In the nose of a drone, up to eight steel ballast plates of 130 x 80 mm, 7.8 kg in all, and three batteries need a common seat at one level; 100 seats a year. Two upright 4 mm rails, with inner faces 53 mm from the middle, support it from y 122 to 200 mm, and cross frames at y 120 and 460. The plates are centred at y 148 on two M5 studs at x ±35; the batteries, each 46 mm wide, up to 148 mm long and 1.15 kg together, are centred at y 390 and x -78, 0 and 78, held by 20 mm straps. A steering servo and its linkage between the rails must be reached from above, from y 190 to 305, and everything must bear 6 g.

The heavy load sits right over the rails, so the seat can be thin: 4 mm birch plywood, laser cut. At 6 g the plates press with 460 N on 2 x 4 x 66 mm of rail edge, or 0.9 MPa, and the shelf is merely squeezed between.

Holes of 6.6 mm at x ±35 take T-nuts for the studs. Behind them a 90 x 120 mm opening gives access to the steering.

The outline is 124 mm wide at the ballast and widens to 224 mm for the three batteries. Each has a pair of slots, 26 x 5 mm, at its flanks, so that its strap pulls straight down. A long slot under each battery saves weight.

From the rails' end to the rear frame the shelf spans 260 mm. The batteries' 68 N at 6 g bend it there to about 12 MPa. Three-ply birch of 4 mm bears some 65 along its face grain but only about 10 across it, so the shelf must be cut with the face grain running fore and aft.

The model, in build123d:

```python
"""Nose shelf. The seat of the ballast, ahead of the opening over the steering, and of the three batteries behind it."""

from build123d import *

BOND = 0.1
PLY_FLOOR = 3
PLY_FRAME = 4
PLY_HEAVY = 9
NOSE_FRAME = 120
CABIN_FRAME = 460
RAIL_X = 53
CHEEK_Y = (200, 340)
BALLAST_Y = 148
BALLAST_STUDS = (35, -35)
STRAP = (20, 1.5)
STEM_AT = (185, 334)
PACK_SIZE, PACK_X, PACK_Y = (46, 138, 25), (-78, 0, 78), 390


def holes(places, d):
    with Locations(*places):
        Circle(d / 2, mode=Mode.SUBTRACT)


T_NUTS = {2.5: (3.6, PLY_FLOOR, 8, 0.6), 3: (4.2, PLY_FRAME, 10, 0.8), 5: (6.5, PLY_FRAME, 15, 1.2), 6: (7.5, PLY_HEAVY, 19, 1.5)}  # barrel and flange: across and high


def opening(half, bottom, top, radius):
    with Locations((0, (bottom + top) / 2)):
        RectangleRounded(2 * half, top - bottom, radius, mode=Mode.SUBTRACT)


side = [(62, NOSE_FRAME - 8), (62, CHEEK_Y[0]), (64, 270), (112, 315), (112, CABIN_FRAME + PLY_FRAME + 4)]
with BuildPart() as shelf:
    with BuildSketch():
        Polygon(*side, *((-x, y) for x, y in side[::-1]), align=None)
        holes([(x, BALLAST_Y) for x in BALLAST_STUDS], T_NUTS[5][0] + BOND)
        opening(RAIL_X - 8, STEM_AT[0] + 3, 308, 10)
        with Locations(*((x + way * (PACK_SIZE[0] + STRAP[1]) / 2, PACK_Y) for x in PACK_X for way in (1, -1))):
            SlotOverall(STRAP[0] + 6, 5, rotation=90, mode=Mode.SUBTRACT)
        with Locations(*((x, PACK_Y) for x in PACK_X)):
            SlotOverall(104, 28, rotation=90, mode=Mode.SUBTRACT)
    extrude(amount=PLY_FRAME)

result = shelf.part
```
